Your part is the first bone of a robot's middle finger. Datum: the knuckle pin's centre; X along the pin, Z toward the fingertip, +Y the palm side.

- Knuckle: 3 mm pin, fork 10 mm wide, floor at z −7; bends 0 to 90°.
- Next joint: 3 mm pin at (−7.2, 0, 37), tilted 8° toward −X. It takes a 9.4 mm tongue, a 0.5 mm spring's foot, two bushes 3 × 5 × 2.5 and, on +X, an angle sensor 11 × 12 × 2.1.
- Cords, 0.8 mm: two opposed ones work the knuckle at 6 mm radius, x 1.05. A third comes off a 2.8 mm radius idler on the knuckle's pin and goes on to the next joint, through ceramic eyelets 2.6 × 3. A fourth is tied below that joint.
- A 0.9 mm sensor lead runs down to the knuckle.
- A back plate has a 5 mm square peg.

Cords pull up to 122 N; the fingertip, 100 mm out, presses 5 N. Fifty a year.

Cords, a lead and two joints that are neither in line nor parallel meet in one small bone. Printing it in PA12 gives all of that in one piece; the seats are then reamed and the channels drilled.

The lower end is a 9.4 mm tongue, with 0.3 mm of play a side. The knuckle's pulley is a groove cut into it, 5.6 mm in floor radius, so that the cord's centre runs at 6. A well beside the groove holds the knot. A heel behind the pin meets the fork's floor and stops the finger when straight.

The stem is 11 mm wide and 13.7 deep. The fingertip's 0.5 N m bends it with about 1.5 MPa before the bores are counted.

The upper fork is 18.2 mm wide and stands 0.5 mm aside, so a rim surrounds the sensor. Its bush seats are reamed to 4.95 mm, because nylon creeps and only its grip holds the bushes. Every channel is made of straight runs that a drill or wire can clear.

The part in build123d (millimetres):

```python
"""Middle root."""

import math
from collections import namedtuple
from build123d import *

TONGUE_W, SIDE_PLAY = 9.4, 0.3
FORK_GAP, FORK_LEAD_IN = TONGUE_W + 2 * SIDE_PLAY, 0.8
BARREL_R = 6.5
NECK = 7  # from the pin to the fork's floor, and to where a link grows wider than its tongue
HEEL_FROM = 2.5
HEEL = 5.6
PULLEY_R = 6
CORD_D = 0.8
GROOVE_W, GROOVE_R = 1.1, 9.5
PLANE_A, PLANE_B = 1.05, 3.2  # the two planes in which cords work a joint
FLEXOR_ANGLE = -12
TIE_ANGLE = 189
KNOT_AT, KNOT_D, KNOT_FLOOR, ANCHOR_LIFT = (-2.6, 6.8), 2.8, 0.85, 0.25  # a knot's well, how far it reaches past its cord, and how far the cord's hole lies outside the pulley
IDLER_R = 2.8
GUARD_R = (3.5, 4.3)
CROSSING_X, CROSSING_BACK, LEAD_X, LEAD_Y, POT_LEAD_Y = 2.3, -5.7, 3.5, -4.8, -3.5
EYELET_L = 3
EYELET_SINK = 2
CHANNEL_D = 2
CORD_BORE = 1.2
FERRULE_SEAT_D = 2.8
Spring = namedtuple("Spring", "name wire r pitch turns lean preload")
JOINT_SPRING = Spring("Joint spring", 0.5, 4, 0.55, 6, 25, 105)  # 7 to 14 N mm
SPRING_X = -0.75
FOOT_HOLE_D, FOOT_HOLE_DEPTH, FOOT_FUNNEL = 1.2, 2.2, 0.35
Bush = namedtuple("Bush", "name bore outside length flange_d flange_t")
BUSH = Bush("Small bush", 3, 5, 2.5, 6.5, 0.6)  # one in each cheek of the upper fork; the knuckle's pin has the same diameter as its bore
FLANGE_PLAY, SEAT_LEAD_IN = 0.4, 0.3
SEAT_UNDER = 0.01  # a seat is drawn that much under its reamer; in nylon it is printed with 0.4 of stock a side
CHEEK_X = FORK_GAP / 2 + BUSH.length  # outer face of a bush
CHEEK_UNDER = 0.05  # a nylon cheek swells and creeps, and only its grip keeps the bush in: it is reamed that much under the bush's size
POT_R = 5.5
POT_TAIL = 6.5
POT_T = 2.1
POT_PEGS = [(-4, -3.6), (4, -3.6)]
POT_PEG_D = 1
POT_PEG_L = 0.8
Finger = namedtuple("Finger", "x z lean flex length crank skew sensor")
FINGERS = {
    "index": Finger(-17.6, 45.5, 18.5, 16.5, 34.4, 11.9, -17, -1),
    "middle": Finger(2.1, 54.8, 18.5, 23, 37, 7.2, -8, -1),
    "ring": Finger(15.1, 39.2, 23.5, 3, 39.2, 3.9, -1, 1),
    "little": Finger(31.9, 32.1, 28, 2, 28.4, 2.3, 5, 1),
}
BACK_Y = -8  # the face of a link that its plate lies on
ROOT_W, ROOT_BACK, ROOT_FORK_W, ROOT_CORNER = 11, -7.2, 18.2, 2.5
SPINE_W, SPINE_STEP, SPINE_BEVEL = 6, 3.5, 0.6  # the raised strip on a root's back, which starts that far above the tongue
SENSOR_FORK_X = CHEEK_X + POT_T - ROOT_FORK_W / 2  # such a fork stands aside, so that a rim goes round its sensor
EYELET_BOSS_D = 4.4  # keeps a wall round the lower eyelet of a cranked root
ROOT_WAIST, ROOT_FLARE, LEAD_KNEE = 18, 13, 15  # below the middle joint: where the root starts and ends widening, and where the sensor's lead turns outward
TIE_DEPTH = 3  # of the coupling cord's knot under the fork's floor
LINK_W = 18
LINK_TOP_W = 16
LINK_CHEEK_R = 4.8
PENTAGON_R = 11.6
PENTAGON_SEAT_R = 8
PEG_W, PEG_H, PEG_X, PEG_Z = 5, 3.5, -1.5, -13.2
FIT = 0.15  # play on each side between printed pieces
CLEAR_D = 2.4
HEAD_BORE_D = 4.6
UNDER_HEAD = 1.5
UPRIGHT = (Align.CENTER, Align.CENTER, Align.MIN)
X = Vector(1, 0, 0)
Z = Vector(0, 0, 1)


def point(frame, *p):
    return (frame * Pos(Vector(*p))).position


def across(x):
    """A plane for sketches in (y, z) that are extruded toward +x."""
    return Plane.YZ.offset(x)


def facing(y):
    """A plane for sketches in (x, z) that are extruded toward -y."""
    return Plane.XZ.offset(-y)


def level(z):
    return Plane.XY.offset(z)


def polar(r, angle):
    return r * math.cos(math.radians(angle)), r * math.sin(math.radians(angle))


def both(v):
    return -v, v


def meets(radius, y, z, turn):
    """The angle from +Y toward +Z at which a cord from (y, z) runs onto a drum; turn is 1 if it then winds that way round."""
    return math.degrees(math.atan2(z, y) + turn * math.acos(radius / math.hypot(y, z)))


def tangent(x, angle, z):
    """The point at height z on the cord that runs onto a joint's pulley at that angle."""
    cos, sin = polar(1, angle)
    return Vector(x, (PULLEY_R - z * sin) / cos, z)


def block(x, y, z, mode=Mode.ADD):
    with Locations((min(x), min(y), min(z))):
        Box(*(abs(b - a) for a, b in (x, y, z)), align=Align.MIN, mode=mode)


def prism(plane, outline, amount, mode=Mode.ADD):
    with BuildSketch(plane) as shape:
        Polygon(*outline, align=None)
    return extrude(shape.sketch, amount, mode=mode)


def rod(start, end, d, mode=Mode.ADD):
    way = Vector(end) - Vector(start)
    with Locations(Plane(start, z_dir=way)):
        Cylinder(d / 2, way.length, align=UPRIGHT, mode=mode)


def bore(start, end, d):
    rod(start, end, d, Mode.SUBTRACT)


def taper(start, way, d, depth, d_end=0):
    """A countersink, a lead-in or a drill's point."""
    with Locations(Plane(start, z_dir=way)):
        Cone(d / 2, d_end / 2, depth, align=UPRIGHT, mode=Mode.SUBTRACT)


def drilled(start, end, d):
    """A blind hole that ends in the point of a 118 degree drill."""
    bore(start, end, d)
    taper(end, Vector(end) - Vector(start), d, 0.3 * d)


def lead_in(mouth, way, d, size=0.3):
    taper(mouth, way, d + 2 * size, size, d)


def reamed(mouth, end, d):
    """The seat of a bush or pin, with its lead-in."""
    bore(mouth, end, d - SEAT_UNDER)
    lead_in(mouth, Vector(end) - Vector(mouth), d - SEAT_UNDER, SEAT_LEAD_IN)


def link_section(frame, width, back, corner, front=BARREL_R):
    with BuildSketch(Plane(frame)) as section:
        with Locations((0, (back + front) / 2)):
            RectangleRounded(width, front - back, corner)
    return section.sketch


def bush_seat(mouth, way, depth, bush=BUSH, under=0):
    """A seat for a bush whose flange lies flush at the mouth, reamed so much under the bush's size."""
    mouth, way = Vector(mouth), Vector(way)
    bore(mouth, mouth + way * bush.flange_t, bush.flange_d + FLANGE_PLAY)
    reamed(mouth + way * bush.flange_t, mouth + way * depth, bush.outside - under)


def tongue(back):
    with BuildSketch(across(-TONGUE_W / 2)) as side:
        with BuildLine():
            barrel = CenterArc((0, 0), BARREL_R, 0, -90)
            Polyline(barrel @ 1, (-HEEL_FROM, -NECK), (-HEEL, -NECK), (back, -math.sqrt(HEEL ** 2 + NECK ** 2 - back ** 2)), (back, NECK), (BARREL_R, NECK), barrel @ 0)
        make_face()
    extrude(side.sketch, TONGUE_W, dir=X)
    for x in both(TONGUE_W / 2):
        reamed((x, 0, 0), (-x, 0, 0), BUSH.bore)


def cord_groove(x, bridge=None):
    """A pulley's groove; behind and above the point bridge it is left out."""
    with BuildSketch(across(x - GROOVE_W / 2)) as groove:
        with Locations((0, NECK)):
            Rectangle(2 * GROOVE_R, 2 * GROOVE_R, align=(Align.CENTER, Align.MAX))
        Circle(PULLEY_R - CORD_D / 2, mode=Mode.SUBTRACT)
        if bridge:
            with Locations(bridge):
                Rectangle(4 * GROOVE_R, 4 * GROOVE_R, align=(Align.MAX, Align.MIN), mode=Mode.SUBTRACT)
    extrude(groove.sketch, GROOVE_W, mode=Mode.SUBTRACT)


def anchor_way(x, side=-1):
    """From where a cord leaves its pulley, straight to its knot; side is -1 for a flexor, 1 for an extensor."""
    radius = PULLEY_R + ANCHOR_LIFT
    return Vector(x, *polar(radius, meets(radius, *KNOT_AT, side))), Vector(x, *KNOT_AT)


def pulley(x, extensor=False):
    """A pulley's groove, the bridge that its cord's knot bears on, and the knot's well."""
    cord_groove(x, (anchor_way(x)[0].Y, anchor_way(x, 1)[0].Z if extensor else -2 * GROOVE_R))
    for side in both(1) if extensor else (-1,):
        start, knot = anchor_way(x, side)
        bore(start + (start - knot) * 0.2, knot, CORD_BORE)
    bore((x - KNOT_FLOOR, *KNOT_AT), (LINK_W, *KNOT_AT), KNOT_D)


def cord_way(head, x):
    """Straight through a link, from its idler to the pulley at head: the throats of its two eyelets."""
    return Vector(PLANE_B, IDLER_R, NECK + EYELET_SINK), point(head, tangent(x, FLEXOR_ANGLE, -NECK - EYELET_SINK))


def eyelet_seats(head, x):
    """The floor of each eyelet's seat, and the way out of it."""
    low, high = cord_way(head, x)
    along = (high - low).normalized()
    return [(throat - out * EYELET_L / 2, out) for throat, out in ((low, -along), (high, along))]


def lead_way(head, knee_x=LEAD_X):
    """Two straights through a link: from its tongue to a knee, and on to the tail of the sensor at head."""
    return Vector(LEAD_X, LEAD_Y, NECK), point(head, knee_x, POT_LEAD_Y, -LEAD_KNEE), point(head, CHEEK_X + 0.8, POT_LEAD_Y, 0.5 - POT_TAIL)


def lead_channel(start, knee, end):
    for mouth in (start, end):
        drilled(mouth + (mouth - knee).normalized() * 2, knee + (knee - mouth).normalized() * 0.5, CHANNEL_D)


def crossing(head, x, knee_x=LEAD_X):
    """Room beside a tongue's pulley for an idler and a lead, with the guard between them, and the ways of cord and lead to the fork at head."""
    inner, outer = GUARD_R
    with BuildSketch(across(CROSSING_X)) as room:
        with Locations((CROSSING_BACK, NECK)):
            Rectangle(2 * GROOVE_R, 2 * GROOVE_R, align=(Align.MIN, Align.MAX))
        Circle(outer, mode=Mode.SUBTRACT)
        Circle(inner)
        Rectangle(GROOVE_R, GROOVE_R, align=(Align.MIN, Align.CENTER))
    extrude(room.sketch, TONGUE_W / 2 - CROSSING_X, mode=Mode.SUBTRACT)
    for floor, out in eyelet_seats(head, x):
        bore(floor, floor + out * 1.5 * EYELET_L, FERRULE_SEAT_D)
    bore(*cord_way(head, x), CHANNEL_D)
    lead_channel(*lead_way(head, knee_x))


def foot_hole(z, spring):
    """The hole in a fork's floor that holds the spring's foot; z is the pin's height."""
    y = -spring.r - spring.wire / 2 + FOOT_HOLE_D / 2 - 0.02
    return (SPRING_X, y, z - NECK), (SPRING_X, y, z - NECK - FOOT_HOLE_DEPTH)


def open_fork(z, radius, under=0):
    """The gap between two cheeks round a pin at height z, flared for the tongue, with the bushes' seats."""
    half, flare = FORK_GAP / 2, z + radius - FORK_LEAD_IN
    prism(facing(GROOVE_R), [(-half, z - NECK), (half, z - NECK), (half, flare), (half + 1, flare + 1), (-half - 1, flare + 1), (-half, flare)], 2 * GROOVE_R, Mode.SUBTRACT)
    for side in both(1):
        bush_seat((side * CHEEK_X, 0, z), (-side, 0, 0), BUSH.length, under=under)


def pot_outline(play=0):
    """A potentiometer, its tail toward -Y."""
    with BuildSketch() as outline:
        Circle(POT_R + play)
        Rectangle(2 * (POT_R + play), POT_TAIL + play, align=(Align.CENTER, Align.MAX))
    return outline.sketch


def fork(z, sensor, spring=JOINT_SPRING):
    """Two nylon cheeks round a pin at height z; sensor: the +X cheek has a pocket in which a potentiometer lies flush."""
    x, width, radius = (SENSOR_FORK_X, ROOT_FORK_W, BARREL_R) if sensor else (0, LINK_TOP_W, LINK_CHEEK_R)
    with BuildSketch(across(x - width / 2)) as side:
        with Locations((0, z)):
            Circle(radius)
            Rectangle(2 * radius, NECK, align=(Align.CENTER, Align.MAX))
    extrude(side.sketch, width)
    open_fork(z, radius, CHEEK_UNDER)
    mouth, end = foot_hole(z, spring)
    drilled(mouth, end, FOOT_HOLE_D)
    lead_in(mouth, -Z, FOOT_HOLE_D, FOOT_FUNNEL)
    for side_x in both(1):
        bore((side_x * CHEEK_X, 0, z), (side_x * width, 0, z), BUSH.flange_d + FLANGE_PLAY)
    if sensor:
        extrude(across(CHEEK_X) * Pos(0, z) * pot_outline(FIT), POT_T, mode=Mode.SUBTRACT)
        for y, down in POT_PEGS:
            bore((CHEEK_X, y, z + down), (CHEEK_X - POT_PEG_L - 0.2, y, z + down), POT_PEG_D + 2 * FIT)


def screw_from_palm_side(x, z, d=CLEAR_D):
    bore((x, BACK_Y, z), (x, 0, z), d)
    bore((x, BACK_Y + PEG_H + UNDER_HEAD, z), (x, 2 * BARREL_R, z), HEAD_BORE_D)


def pentagon_outline(radius):
    """Point toward the wrist; the full-size pentagon's upper edge lies just under the middle joint."""
    centre = -PENTAGON_R * math.cos(math.radians(36)) - 0.1
    return [(x, centre + z) for x, z in (polar(radius, -90 + 72 * k) for k in range(5))]


def root_head(spring=JOINT_SPRING):
    """The upper end of a finger's or the thumb's root, round the middle joint's pin: the fork, and the pentagon's seat."""
    seat = [(u, min(v, -NECK - 0.3)) for u, v in pentagon_outline(PENTAGON_SEAT_R)]
    prism(facing(-2), [seat[k] for k in (0, 1, 4)], -2 - BACK_Y)
    fork(0, sensor=True, spring=spring)
    half = PEG_W / 2 + FIT
    block((PEG_X - half, PEG_X + half), (2 * BACK_Y, BACK_Y + PEG_H), (PEG_Z - half, PEG_Z + half), Mode.SUBTRACT)
    screw_from_palm_side(PEG_X, PEG_Z)


def root_sections(aside=lambda z: 0):
    """Waist, flare and floor of a root, below the middle joint's pin; aside gives how far the stem lies off the fork's middle."""
    rows = [(-ROOT_WAIST, 0, ROOT_W, ROOT_BACK, ROOT_CORNER), (-ROOT_FLARE, 0, ROOT_FORK_W - 1.5, BACK_Y, 2), (-NECK, SENSOR_FORK_X, ROOT_FORK_W, BACK_Y, 0.8)]
    return [link_section(Pos(x + aside(z), 0, z), *size) for z, x, *size in rows]


def head_place(f):
    """The middle joint in the frame of a finger's knuckle."""
    return Pos(-f.crank, 0, f.length) * Rot(0, f.skew, 0)


def stem_aside(f, z):
    """How far a root's stem lies off the middle of its fork, at z from the fork's pin."""
    neck = point(head_place(f).inverse(), 0, 0, NECK)
    return neck.X * (z + NECK) / (neck.Z + NECK)


def root_knee_x(f):
    return LEAD_X + stem_aside(f, -LEAD_KNEE)


TIE_WAY = [tangent(PLANE_A, TIE_ANGLE, z) for z in (-NECK, -NECK - TIE_DEPTH)]


def rib_body(rows, base, bevel):
    """A faceted rib that stands on y = base, its long edges bevelled."""
    sections = []
    for z, x0, x1, top in rows:
        with BuildSketch(level(z)) as section:
            Polygon((x0, base), (x0, top + bevel), (x0 + bevel, top), (x1 - bevel, top), (x1, top + bevel), (x1, base), align=None)
        sections.append(section.sketch)
    with BuildPart() as rib:
        loft(sections, ruled=True)
    return rib.part


f = FINGERS["middle"]

head, (mouth, knot) = head_place(f), TIE_WAY
with BuildPart() as stem:
    loft([link_section(head.inverse() * Pos(0, 0, NECK), ROOT_W, ROOT_BACK, ROOT_CORNER), *root_sections(lambda z: stem_aside(f, z))], ruled=True)
    spine = [(z, stem_aside(f, z)) for z in (point(head.inverse(), 0, 0, NECK + SPINE_STEP).Z, -ROOT_FLARE)]
    add(rib_body([(z, x - SPINE_W / 2, x + SPINE_W / 2, BACK_Y) for z, x in spine], ROOT_BACK + 1, SPINE_BEVEL))
    root_head()
    # Anchor of the cord that couples the tip joint
    bore(mouth + (mouth - knot) * 0.1, knot, CORD_BORE)
    bore((PLANE_A + 0.6, 2 * BACK_Y, knot.Z), (PLANE_A + 0.6, knot.Y + KNOT_FLOOR, knot.Z), KNOT_D)
with BuildPart() as root:
    add(stem.part.moved(head))
    tongue(ROOT_BACK)
    pulley(PLANE_A, extensor=True)
    low, high = cord_way(head, PLANE_B)
    rod(low + (low - high).normalized(), (low + high) / 2, EYELET_BOSS_D)
    crossing(head, PLANE_B, root_knee_x(f))

result = root.part
```
